- Job: joins an underwater thruster's motor tube to its nose dome, holds the nose bearing, carries and cools the driver board, and takes two mounting posts.
- Datum: the tube's end face; plus is toward the nose. Seen from the nose, azimuth 0 is to the right and 90 degrees is up.
- Tube: bore 55.5 mm down to -8.5, narrowing to 54.5 mm at -10.4. Six radial M3 screws at -5, from azimuth 30.
- Dome: rim 60 mm across at +8; bore 55.5 mm at the rim, narrowing to 54.5 mm at +9.9 and so to +17.3, then an M52 x 1 thread to +23.
- Bearing: 22 mm across, from -19 to -12, free to slide; a wave washer 1.6 mm high behind it.
- Motor sockets: three, 5.8 mm across, 18.5 mm out at 0, 120 and 240 degrees; one, 2.5 x 5.1 mm, 16 mm out at 315 degrees.
- Board: 46 mm across, its underside at +1.5; M2.5 screws 19.3 mm out at 60, 180 and 300 degrees. Its transistors shed 20 W through thermal pads of 6 x 15 mm, 12.3 mm out at 0, 120 and 240 degrees. Also under it: the supply socket's pins, which reach down to the datum within 6 mm of the axis, and three ceramic capacitors, 19.3 mm out at 28, 148 and 268 degrees, which each need room 7 mm across and 1 mm deep below the datum.
- Posts: 6 mm, 34 mm to each side, at +4; feet 1 mm above the axis, tapped M3, 9 mm deep. Each brings 175 N and 4.4 N m.
- Sea water outside at 0.8 MPa. 500 a year.

One piece of 6061-T6 does all this, because the transistors' heat needs an unbroken way to the wet rim. It is turned, with spigot and bearing pocket in one chucking so that they share an axis. Then the lugs are milled, and it is hard anodised.

Spigot and neck each have two grooves 51.3 mm across, which leave 2 mm cord 1.6 mm of room in the 54.5 mm bores. The pocket is 22.02 mm, so the bearing can slide. Between it and the bay a web of 5.9 mm remains.

The bay is 47 mm wide, with a flat floor at the datum for the thermal pads, sunk 3 mm under the supply socket's pins and 1 mm under each ceramic capacitor. The motor's sockets get ways of 7.5 and 6.5 mm.

The 8 mm flange grows two lugs, 76 mm over both. Each post stands 3 mm deep in a socket, and an M3 screw from below pulls it down on a 2 mm floor. The wall round the socket is just under 1 mm, the weakest place.

CAD program (build123d, mm):

```python
"""Bulkhead.

z = 0 is the tube's end face, z points to the nose and y points up.
Names in _Y count along the axis from the tube's middle, plus toward the tail.
"""

import math
from build123d import *

POD_D = 60
EDGE = 0.3  # edge break
LEAD = 0.5  # lead-in chamfer
FIT = 0.05  # play of a pilot in its bore
TUBE_L = 140
MOUTH_D = 55.5
BORE_D = 54.5
RING_SCREWS, RING_SCREW_IN, RING_SCREW_TURN = 6, 5, 30  # count, distance from the tube's end, first azimuth
M3_HOLE = (3, 0.5, 6.5, 8)  # a blind tapped hole: thread, pitch, tapped depth, drilled depth
SPIGOT_L, PILOT_L = 20, 8
GROOVE_D, GROOVE_W, GROOVE_PITCH = 51.3, 2.65, 4  # 20 % squeeze
SPIGOT_GROOVES = [-18.2 + k * GROOVE_PITCH for k in range(2)]
FLANGE_T = 8
LUG_SPAN = 76
LUG_T, LUG_ROOT, LUG_EDGE = 8, 2.2, 0.5
NOSE_BEARING = (8, 22, 7, 12.5)
NOSE_BEARING_Y = -51
NOSE_SEAT_D = NOSE_BEARING[1] + 0.02
WAVE_H = 1.6
NOSE_Y = -TUBE_L / 2
NECK_LAND_L, THREAD_RUN_OUT, NECK_L = 9, 1.6, 15
NECK_GROOVES = [FLANGE_T + 1 + k * GROOVE_PITCH for k in range(2)]
DOME_THREAD_D = 52
NECK_RELIEF_D = 50.5
BAY_D, PIN_ROOM_D, PIN_ROOM_L = 47, 17, 3  # the driver's bay, and room for the supply socket's pins
CHIP_ROOM_D, CHIP_ROOM_L = 7, 1  # under the bridges' ceramic capacitors
SHAFT_ROOM_D, SHAFT_ROOM_L = 16, 1.5
POST_D = 6
SOCKET_D, SOCKET_L = POST_D + FIT, 3  # retaining compound fills the play
M3_CLOSE = 3.2
POST_X = 34
LUG_HEAD_ROOM_D = 5.8
LUG_HEAD_H = 3
SHAFT_START_Y = NOSE_BEARING_Y - NOSE_BEARING[2]
BOARD_SCREW_R = 19.3
BOARD_SCREW_TURN = 60
BOARD_SCREW_D = 2.5
BOARD_SCREW_HOLE = (BOARD_SCREW_D, 0.45, 6.5, 8)
CHIP_R, CHIP_TURN = 19.3, 28  # each bridge's ceramic capacitor
PHASES = 3
PHASE_R = 18.5
LEAD_WAY_D = 7.5
SENSOR_R, SENSOR_TURN, SENSOR_WAY_D = 16, 315, 6.5
DOWN = (Align.CENTER, Align.CENTER, Align.MAX)


def polar(r, degrees):
    return r * math.cos(math.radians(degrees)), r * math.sin(math.radians(degrees))


def turns(count, first=0):
    return [first + 360 * k / count for k in range(count)]


def outward(degrees, r, z=0, lean=0):
    """A place r from the point z on the axis, with its own z pointing away from that point."""
    return Location((0, 0, z), (0, 0, degrees)) * Rot(0, 90 - lean, 0) * Pos(0, 0, r)


def section(outside, inside=()):
    """The half section of a round piece from its outer and inner profile, both listed with z rising."""
    inside = inside or [(0, outside[0][1]), (0, outside[-1][1])]
    at = lambda p: (p[0] / 2, p[1])
    with BuildSketch(Plane.XZ) as half:
        with BuildLine():
            for profile in (outside, inside):
                for a, b in zip(profile, profile[1:]):
                    RadiusArc(at(a), at(b), -b[2]) if len(b) > 2 else Line(at(a), at(b))
            for end in (0, -1):
                if math.dist(at(outside[end]), at(inside[end])) > 1e-6:
                    Line(at(outside[end]), at(inside[end]))
        make_face()
    return half.sketch


def band(d0, d1, z, width):
    """The section of a groove or a plain ring."""
    return section([(d1, z), (d1, z + width)], [(d0, z), (d0, z + width)])


def blind_thread(d, pitch, tapped, drilled):
    """The room of a blind tapped hole below z = 0, with the drill's point."""
    core = d - pitch
    with BuildPart(mode=Mode.PRIVATE) as hole:
        revolve(section([(0, -drilled - 0.3 * core), (core, -drilled), (core, -tapped), (d, -tapped), (d, 0)]), Axis.Z)
    return hole.part


RING_TURNS = turns(RING_SCREWS, RING_SCREW_TURN)
SPIGOT = [(BORE_D - FIT - 2 * LEAD, -SPIGOT_L), (BORE_D - FIT, -SPIGOT_L + LEAD), (BORE_D - FIT, -PILOT_L - LEAD),
          (MOUTH_D - FIT, -PILOT_L), (MOUTH_D - FIT, 0)]
SPIGOT_SCREW_PLACES = [outward(a, (MOUTH_D - FIT) / 2, -RING_SCREW_IN) for a in RING_TURNS]


def lug_ring():
    """The pod's outline with a lug on each side."""
    with BuildSketch() as ring:
        Circle(POD_D / 2)
        Rectangle(LUG_SPAN, LUG_T)
        fillet(ring.vertices().filter_by(lambda v: abs(v.X) < POD_D / 2 and abs(v.Y) > EDGE), LUG_ROOT)
        fillet(ring.vertices().filter_by(lambda v: abs(v.X) > POST_X), LUG_EDGE)
    return ring.sketch


def socket(depth):
    """The room for the end of a post below z = 0, with its lead-in."""
    with BuildPart(mode=Mode.PRIVATE) as room:
        revolve(section([(SOCKET_D, -depth), (SOCKET_D, -EDGE), (SOCKET_D + 2 * EDGE, 0), (SOCKET_D + 2 * EDGE, LEAD)]), Axis.Z)
    return room.part


def lug_faces(side):
    """The middles of the two lugs' faces that look along +y (1) or -y (-1)."""
    return [Location((x, side * LUG_T / 2, FLANGE_T / 2), (-90 * side, 0, 0)) for x in (-POST_X, POST_X)]


def lug_holes(up):
    """The rooms for the posts' feet on that side of the lugs, and for their screws on the other."""
    with BuildPart(mode=Mode.PRIVATE) as rooms:
        with Locations(*lug_faces(up)):
            add(socket(SOCKET_L))
            Cylinder(M3_CLOSE / 2, LUG_T, align=DOWN)
        with Locations(*lug_faces(-up)):
            Cylinder(LUG_HEAD_ROOM_D / 2, 2 * LUG_HEAD_H)
    return rooms.part


WAVE_SEAT_Z = NOSE_Y - (SHAFT_START_Y - WAVE_H)
NECK_LAND_Z, NECK_END_Z = FLANGE_T + NECK_LAND_L, FLANGE_T + NECK_L
NECK = [(BORE_D - FIT, FLANGE_T), (BORE_D - FIT, NECK_LAND_Z - LEAD), (BORE_D - FIT - 2 * LEAD, NECK_LAND_Z), (DOME_THREAD_D, NECK_LAND_Z),
        (DOME_THREAD_D, NECK_END_Z - 0.7), (DOME_THREAD_D - 1.4, NECK_END_Z)]
BEARING_POCKET = [(NOSE_SEAT_D + 2 * LEAD, -SPIGOT_L), (NOSE_SEAT_D, -SPIGOT_L + LEAD), (NOSE_SEAT_D, WAVE_SEAT_Z),
                  (SHAFT_ROOM_D, WAVE_SEAT_Z), (SHAFT_ROOM_D, WAVE_SEAT_Z + SHAFT_ROOM_L)]
BAY = [(PIN_ROOM_D, -PIN_ROOM_L), (PIN_ROOM_D, 0), (BAY_D, 0), (BAY_D, NECK_END_Z - LEAD), (BAY_D + 2 * LEAD, NECK_END_Z)]
BOARD_HOLES = [polar(BOARD_SCREW_R, a) for a in turns(3, BOARD_SCREW_TURN)]
PHASE_HOLES = [polar(PHASE_R, a) for a in turns(PHASES)]
CHIP_PLACES = [polar(CHIP_R, a) for a in turns(PHASES, CHIP_TURN)]
SENSOR_AT = polar(SENSOR_R, SENSOR_TURN)
LEAD_WAYS = [*[(at, LEAD_WAY_D) for at in PHASE_HOLES], (SENSOR_AT, SENSOR_WAY_D)]

with BuildPart() as bulkhead:
    extrude(lug_ring(), FLANGE_T)
    revolve(section(SPIGOT), Axis.Z)
    revolve(section(NECK), Axis.Z)
    revolve(section(BEARING_POCKET), Axis.Z, mode=Mode.SUBTRACT)
    revolve(section(BAY), Axis.Z, mode=Mode.SUBTRACT)
    for z in SPIGOT_GROOVES + NECK_GROOVES:
        revolve(band(GROOVE_D, POD_D - 2, z, GROOVE_W), Axis.Z, mode=Mode.SUBTRACT)
    revolve(band(NECK_RELIEF_D, POD_D, NECK_LAND_Z, THREAD_RUN_OUT), Axis.Z, mode=Mode.SUBTRACT)
    with Locations(*SPIGOT_SCREW_PLACES):
        add(blind_thread(*M3_HOLE), mode=Mode.SUBTRACT)
    with Locations(*BOARD_HOLES):
        add(blind_thread(*BOARD_SCREW_HOLE), mode=Mode.SUBTRACT)
    for (x, y), d in LEAD_WAYS:
        with Locations(Location((x, y, -SPIGOT_L), (180, 0, 0))):
            CounterSinkHole(d / 2, d / 2 + LEAD, SPIGOT_L, counter_sink_angle=90)
    with Locations(*CHIP_PLACES):
        Cylinder(CHIP_ROOM_D / 2, CHIP_ROOM_L, align=DOWN, mode=Mode.SUBTRACT)
    add(lug_holes(1), mode=Mode.SUBTRACT)

result = bulkhead.part
```
